This is the nozzle that a disposable pipette tip is pushed on to. A head has 96 of them at 9 mm pitch, so we need 19,200 a year.

Take the underside of the aluminium cylinder block as zero. Above it, each nozzle has a reamed 4 mm hole, 8 mm deep, which leads on to the piston's bore. Directly below lies a stripping plate, 2.5 mm thick with 5.6 mm holes, which moves down 4 mm to push the tips off. The tip's socket is 5.0 mm wide at its mouth and narrows by about 0.1 mm per millimetre.

Pressing on a full set takes 1,900 N, or 20 N a nozzle, upward. Air must pass through and may leak nowhere else. It gets wiped with alcohol and splashed with buffer.

At 19,200 a year this has to be a plain lathe part, so it is round all over and turned from 303 bar in two chuckings. 303 cuts freely and stands alcohol, and splashes of buffer as long as they're wiped off.

The shank is 4.03 mm for the 4 mm hole. That press fit holds and seals it without glue or thread. It is 7 mm long, so it can't touch the bottom of the 8 mm hole. A 5.2 mm shoulder takes the 20 N on about 8.5 mm², roughly 2 MPa.

The first 3 mm below the block are straight at 5.2 mm, with 0.2 mm a side in the stripping plate. Then the nose tapers to 4.4 mm, close to the socket's own taper. A 5.0 mm mouth stops about 5 mm down. The plate's face ends its stroke at 6.5 mm, so it shifts the tip by over 1 mm and breaks the taper's grip. The air bore is 1.6 mm.

CAD program (CadQuery, mm):

```python
"""Mandrel."""

import cadquery as cq

MANDREL = (4, 7, 5.2, 4.4, 12, 1.6)  # shank and its length, root, nose, length, bore

shank, shank_l, root, tip, long, bore = MANDREL
r = shank / 2 + 0.015  # a press fit
mandrel = (
    cq.Workplane("XZ")
    .polyline([
        (bore / 2, -long),
        (tip / 2 - 0.4, -long),
        (tip / 2, 0.6 - long),
        (root / 2, -3),
        (root / 2, 0),
        (r, 0),
        (r, shank_l - 0.6),
        (r - 0.25, shank_l),
        (bore / 2, shank_l),
    ])
    .close()
    .revolve(360, (0, 0, 0), (0, 1, 0))
)

result = mandrel
```
